- Lid and inner wall of a waist pack: it holds the controls and the circuit board, and separates the battery.
- Datum: middle of the tub's underside, z up. The tub is 124 x 54 x 118 outside; inside, y runs from -20 to 25 and the floor is at z = 3. To the right of x = -25 its rim is 4 mm lower, with M3 inserts at (-12, -23.5) and (52, -23.5). Ribs on its floor leave a slot from x = -25.2 to -21.8 for the wall's foot.
- The battery bay lies left of x = -25. Its two leads must cross to the board, and two fingers must reach their plug from above.
- Board: 96 high x 42, with M2 holes 89 x 35 apart, centred at y = 2.5, z = 59. Its back needs 4 mm of air.
- Stop button at (45, 2.5) and arming button at (19, 12): 16 mm threads, panels of 3 mm. Data jack at (19, -10): 6 mm neck, panel of 2 mm, body 9 x 10.5 with its middle at y = -10.75.
- The stop button gets slapped hard. Everything must lift out together. Five a year.

Controls and board must come out together, so deck and divider are one L-shaped piece.

The deck is 4 mm thick and fills the tub's lowered rim. Two countersunk M3 screws hold it. As drawn, their 6.72 mm countersinks leave only 0.14 mm to the deck's front edge, which is too thin to print. Before the piece is made, they must give way to plain 3.4 mm holes, for M3 x 8 screws with button heads. The deck is thinned from below to 3 mm at the buttons and 2 mm at the jack, to suit their threads. Those recesses are 22 mm round for the nuts and 9.6 x 11.1 mm for the jack's body, which also keeps it from turning.

The 3 mm divider hangs from the deck to 0.5 mm above the floor, with 0.2 mm of play at each side. Four bosses, 6 mm across and 4 mm high, hold the board off it and take M2 inserts.

A 27 x 42 mm hatch beside the divider admits two fingers to the battery's plug. A notch 12 mm wide in the divider's top lets the leads drop in from above.

The piece is printed solid in ABS on its deck, so that a slap on the stop button bends the deck along its layers. The bosses need support.

The divider's layers then lie across its length, and beside the notch only 32.6 x 3 mm of it is left. With the piece held by its deck, 20 N at the board's lower end, 103 mm below the deck, gives 20 x 103 / (32.6 x 3² / 6) = 42 N/mm² there, and printed ABS parts between its layers at about 20. In the tub the slot holds the foot; outside it, the divider must be gripped by its two long edges, level with the plug, while plugs go in or out.

The part in FreeCAD (millimetres):

```python
"""Controller carrier. A deck for the two buttons and the data socket, and a divider that carries the board and shuts off the battery's bay."""

import FreeCAD as App
import Part
from FreeCAD import Vector

CLEAR = {2: 2.4, 3: 3.4, 4: 4.5, 5: 5.5}  # clearance holes, ISO 273
SUNK_HEAD = 2.24  # a countersink, in diameters, ISO 10642
INSERT_L = {2: 3, 3: 4, 4: 5}  # heat-set inserts
PLAY = 0.2  # of a printed hole on what it takes
EDGE = 0.3
TUB = (124, 54, 118)
TUB_WALL = 2
TUB_FRONT = 7
TUB_FLOOR = 3
DIVIDER_X = -25
CARRIER_T = 3
DECK_T = 4
BOSS_H = 4
HATCH = (27, 42)
BOARD_Z = 59
BOARD_HOLES = (89, 35)
STOP_X = 45
STOP_HOLE = 16.2
STOP_NUT = 20
STOP_PANEL = 3
ARMING_AT = (19, 12)
DATA_AT = (19, -10)
DATA_BODY = (9, 10.5, 10)
DATA_OFF = -0.75
DATA_NECK = 6
DATA_PANEL = 2
DECK_SCREWS_X = (-12, 52)


def span(x0, x1, y0, y1, z0, z1):
    return Part.makeBox(x1 - x0, y1 - y0, z1 - z0, Vector(x0, y0, z0))


def insert_seat(d, room=1.5):
    """The hole for a heat-set insert, with room for the screw's tip."""
    return Part.makeCylinder((d + 1) / 2, INSERT_L[d] + room, Vector(0, 0, -INSERT_L[d] - room))


TUB_X, TUB_Y, TUB_Z = TUB[0] / 2, TUB[1] / 2, TUB[2]
BAY_Y = (TUB_FRONT - TUB_WALL) / 2  # middle of the tub's inside
DECK_SCREWS = [(x, TUB_FRONT / 2 - TUB_Y) for x in DECK_SCREWS_X]
BOARD_FACE = App.Placement(Vector(DIVIDER_X + CARRIER_T + BOSS_H, BAY_Y, BOARD_Z), App.Rotation(Vector(0, 1, 0), 90))
BOARD_SCREWS = [(i * BOARD_HOLES[0] / 2, j * BOARD_HOLES[1] / 2) for i in (-1, 1) for j in (-1, 1)]

carrier = span(DIVIDER_X, TUB_X, -TUB_Y, TUB_Y, TUB_Z - DECK_T, TUB_Z)
hatch_x = DIVIDER_X + CARRIER_T
hatch = span(hatch_x, hatch_x + HATCH[0], BAY_Y - HATCH[1] / 2, BAY_Y + HATCH[1] / 2, TUB_Z - DECK_T, TUB_Z)
hatch = hatch.makeFillet(5, [e for e in hatch.Edges if e.BoundBox.ZLength > DECK_T / 2])
carrier = carrier.cut(hatch)

bosses = []
cuts = []
for x, y in BOARD_SCREWS:
    place = (BOARD_FACE * App.Placement(Vector(x, y, 0), App.Rotation())).toMatrix()
    bosses.append(Part.makeCylinder(3, BOSS_H, Vector(0, 0, -BOSS_H)).transformed(place))
    cuts.append(insert_seat(2).transformed(place))
divider = span(DIVIDER_X, DIVIDER_X + CARRIER_T, TUB_FRONT - TUB_Y + PLAY, TUB_Y - TUB_WALL - PLAY, TUB_FLOOR + 0.5, TUB_Z)
carrier = carrier.multiFuse([divider] + bosses).removeSplitter()

cuts.append(span(DIVIDER_X, DIVIDER_X + CARRIER_T, BAY_Y - 6, BAY_Y + 6, TUB_Z - DECK_T - 6, TUB_Z))  # the battery's leads drop in from above

for x, y in ((STOP_X, BAY_Y), ARMING_AT):
    at = Vector(x, y, TUB_Z - DECK_T)
    cuts.append(Part.makeCylinder(STOP_HOLE / 2, DECK_T, at))
    cuts.append(Part.makeCylinder(STOP_NUT / 2 + 1, DECK_T - STOP_PANEL, at))

x, y = DATA_AT
cuts.append(Part.makeCylinder((DATA_NECK + PLAY) / 2, DECK_T, Vector(x, y, TUB_Z - DECK_T)))
w, d = DATA_BODY[0] + 2 * EDGE, DATA_BODY[1] + 2 * EDGE
cuts.append(Part.makeBox(w, d, DECK_T, Vector(x - w / 2, y + DATA_OFF - d / 2, TUB_Z - DATA_PANEL - DECK_T)))

for x, y in DECK_SCREWS:
    r, head = CLEAR[3] / 2, SUNK_HEAD * 3 / 2
    cuts.append(Part.makeCylinder(r, DECK_T, Vector(x, y, TUB_Z - DECK_T)))
    cuts.append(Part.makeCone(r, head, head - r, Vector(x, y, TUB_Z - (head - r))))

for tool in cuts:
    carrier = carrier.cut(tool)

result = carrier.removeSplitter()
Part.show(result)
```
